Background: an aluminium tube, 51 x 128 mm outside with 3.5 mm walls, is closed at both ends by flat-faced caps. This part keeps splashing water out of one joint.

- The tube's end has a lip 1.2 mm wide along its outer edge. Inside it a ledge, 2.3 mm wide, lies 1.0 mm lower. The cap stops on the lip.
- Four M3 screws pull the cap down, at ±22 and ±60.5 mm from the tube's centre. Their holes are open to the weather, so the seal must pass on their inner side. There the ledge follows an arc from 1.2 to 4.2 mm round each screw's centre, cut into a square boss whose two inner faces lie 3.7 mm from that centre.
- The screws are up to 121 mm apart, and the cap must not bow between them.
- It must stay in place while the cap is offered up.
- 5 to 40 °C outside; the joint may run at 65 °C.
- 20,000 a year.

With screws 121 mm apart the seal has to be soft. Closed-cell EPDM foam, 1.5 mm thick, goes down to the 1.0 mm gap, a 33% squeeze, with little force. Solid rubber would push the cap out between the screws.

One flat ring is die cut from sheet with adhesive on one side, which holds it on the ledge during assembly. The band is 2.2 mm wide everywhere, so it fits the 2.3 mm ledge with its inner edge flush with the tube's wall.

At each corner it turns inward round the screw. The arc's near edge is 1.8 mm from the screw's centre, which keeps the foam 0.3 mm clear of the M3 thread. Water that enters a screw hole therefore stays outside the ring. The arc's far edge, at 4.0 mm, overhangs the boss's faces by up to 0.3 mm; at least 1.9 mm of the band still bears there.

The part in FreeCAD (millimetres):

```python
"""Cap gasket. The tube's centre is at x = 0, y = MID, half the height of the caps (129); z = 0 lies on the ledge."""

import math

import FreeCAD as App
import Part
from FreeCAD import Vector

HEIGHT = 129
MID = HEIGHT / 2
FOAM_T = 1.5
M3 = 3
TUBE_W = 51
TUBE_H = 128
WALL = 3.5
FOAM_W, FOAM_CLEAR = 2.2, 0.3  # the foam keeps clear of the screws
PORT_GRID = (44, 121)  # the four screw channels


def arc(center, radius, start, end):
    """The short arc about center between two unit directions."""
    middle = (start + end).normalize()
    return Part.Arc(center + start * radius, center + middle * radius, center + end * radius).toShape()


def seal_band(inset, radius, width):
    """A quarter of the gasket; it passes inside the screw channels, which are open to the weather."""
    grow = width / 2
    x, y = TUBE_W / 2 - inset, MID + TUBE_H / 2 - inset
    port = Vector(PORT_GRID[0] / 2, MID + PORT_GRID[1] / 2, 0)

    # where the middle line turns in around the screw channel
    side = Vector(x, port.y - math.sqrt(radius**2 - (x - port.x) ** 2), 0)
    top = Vector(port.x - math.sqrt(radius**2 - (y - port.y) ** 2), y, 0)
    to_side = (side - port) * (1 / radius)
    to_top = (top - port) * (1 / radius)

    # corners of the inner edge
    reach = radius + grow
    inner_side = Vector(x - grow, port.y - math.sqrt(reach**2 - (x - grow - port.x) ** 2), 0)
    inner_top = Vector(port.x - math.sqrt(reach**2 - (y - grow - port.y) ** 2), y - grow, 0)

    edges = [
        Part.makeLine(Vector(x + grow, MID, 0), side + Vector(grow, 0, 0)),
        arc(side, grow, Vector(1, 0, 0), to_side * -1),
        arc(port, radius - grow, to_side, to_top),
        arc(top, grow, to_top * -1, Vector(0, 1, 0)),
        Part.makeLine(top + Vector(0, grow, 0), Vector(0, y + grow, 0)),
        Part.makeLine(Vector(0, y + grow, 0), Vector(0, y - grow, 0)),
        Part.makeLine(Vector(0, y - grow, 0), inner_top),
        arc(port, reach, (inner_top - port) * (1 / reach), (inner_side - port) * (1 / reach)),
        Part.makeLine(inner_side, Vector(x - grow, MID, 0)),
        Part.makeLine(Vector(x - grow, MID, 0), Vector(x + grow, MID, 0)),
    ]
    return Part.Face(Part.Wire(edges))


band = seal_band(WALL - FOAM_W / 2, (M3 + FOAM_W) / 2 + FOAM_CLEAR, FOAM_W)
quarter = band.extrude(Vector(0, 0, FOAM_T))
half = quarter.fuse(quarter.mirror(Vector(0, MID, 0), Vector(1, 0, 0)))
gasket = half.fuse(half.mirror(Vector(0, MID, 0), Vector(0, 1, 0))).removeSplitter()

result = gasket
Part.show(result)
```
